Job: carry the turning latch lever at the top corner of a wagon's end panel. Four per wagon, 120,000 a year, and one piece must serve left and right corners.

The panel corner is 15 mm square tube, a post and a top rail with flush faces. The lever's shank is 5.4 mm wire with an M6 thread at its inner end. It runs parallel to the rail, 14 mm in front of the panel's face and 13 mm below its top edge. A lock nut and wave washer draw it inward, and a collar 12 mm across and 1.5 mm thick turns against the bracket's outboard face. The collar has a finger 4 mm wide reaching 11 mm from the axis; the bracket must stop that finger when the lever points up. We can set the finger's angle on the lever to suit either hand.

A bag slumped on the sides loads the shank with 125 N, along its axis or away from the panel. Outdoors, coated.

The shank needs two bearings so that it can't wobble, and the nut needs something to pull against. A U of 2 mm S235 strip gives both: 22 mm over the ears, 26 mm high, its back flat against the post and rail. Each ear has a 6.4 mm hole, 14 mm out, which passes the M6 thread with room for coating.

The ears end 25 mm out with 11 mm corner radii, leaving the 12 mm collar a full face to turn on. Pulled with 125 N, an ear bends at its root at under 100 MPa.

The stop is a 4 mm peg, half sheared 1.2 mm out of one ear, 9 mm from the axis, where it meets the finger and clears the collar's disc. It costs no extra piece. Because the holes are at mid-height, the bracket turns over for the other corner. At this volume it comes complete off a progressive die.

The model, in CadQuery:

```python
"""Latch bracket."""

import cadquery as cq

STRIP_T = 2
STRIP_R = 2
LATCH_H, LATCH_OUT, LATCH_TIP, LATCH_R = 26, 14, 25, 11
BRACKET_W, LEVER_HOLE = 22, 6.4
PEG_D = 4
PEG_H = 1.2
PEG_R = 9

inside = (
    cq.Workplane("XY", origin=(STRIP_T, 0, 0))
    .box(LATCH_TIP, BRACKET_W - 2 * STRIP_T, 2 * LATCH_H, centered=(False, True, True))
    .edges("|Z and <X")
    .fillet(STRIP_R)
)
lever_hole = (
    cq.Workplane("XZ")
    .center(LATCH_OUT, 0)
    .circle(LEVER_HOLE / 2)
    .extrude(BRACKET_W, both=True)
)
bracket = (
    cq.Workplane("XY")
    .box(LATCH_TIP, BRACKET_W, LATCH_H, centered=(False, True, True))
    .edges("|Z and <X")
    .fillet(STRIP_R + STRIP_T)
    .cut(inside)
    .edges("|Y and >X")
    .fillet(LATCH_R)
    .cut(lever_hole)
)

# half sheared out of the ear
peg = (
    cq.Workplane("XZ", origin=(LATCH_OUT, -BRACKET_W / 2, PEG_R))
    .circle(PEG_D / 2)
    .extrude(PEG_H)
)
result = bracket.union(peg).cut(peg.translate((0, STRIP_T, 0)))
```
